A cabinet leaves the works with its cable opening closed, and the installer then cuts holes to suit his own glands: typically three for cables of 32 mm and one for a control cable. The part that closes it fits under a floor of 1.2 mm steel. Taking the centre of the opening as datum, the opening is 210 mm wide and 80 mm deep, and the floor has six 5.5 mm holes at 0 and 90 mm to either side, 50 mm in front and behind. The floor extends 87 mm to the front and 92 mm to the wall. The part must come off for drilling, carry the glands, and keep out drips indoors. Yearly need: 1,500.

A flat plate is enough, because the installer needs an unbroken area to drill. I use 1.21 mm DC01, which a hole saw or a knock-out punch cuts easily on site.

At 240 x 120 mm it overlaps the opening by 15 mm at each end and 20 mm at front and back. That puts the screw holes 10 mm inside its edge. All six 5.5 mm holes match the floor, for M5 screws; two are enough for transport, and the installer fills the others once the cables hang on the plate. The corners have a 5 mm radius so that they don't catch hands.

Laser cutting gives outline and holes in one go with no tool to pay for. The plate is powder coated, and serrated washers under the screw heads bite through the coat to earth it.

The model, in build123d:

```python
"""Gland plate.

The origin is at the wall, midway across, and y runs to the front: the centre of the opening is at y = 92.
z points down, and the face at z = 0 lies against the floor.
"""

from build123d import *

THIN = 1.21
WINDOW, WINDOW_Z = (210, 80), 92
GLAND_HOLES = [(x, WINDOW_Z + z) for z in (-50, 50) for x in (90, 0, -90)]
UP = (Align.CENTER, Align.CENTER, Align.MIN)
CUT = Mode.SUBTRACT


def rod(d, z0, z1, places=((0, 0),), mode=Mode.ADD):
    with Locations(*places), Locations((0, 0, z0)):
        Cylinder(d / 2, z1 - z0, align=UP, mode=mode)


def bore(d, z0, z1, places=((0, 0),)):
    rod(d, z0, z1, places, CUT)


with BuildPart() as plate:
    with BuildSketch(), Locations((0, WINDOW_Z)):
        RectangleRounded(WINDOW[0] + 30, WINDOW[1] + 40, 5)
    extrude(amount=THIN)
    bore(5.5, 0, THIN, GLAND_HOLES)  # shipped on two screws; the installer drills it for glands

result = plate.part
```
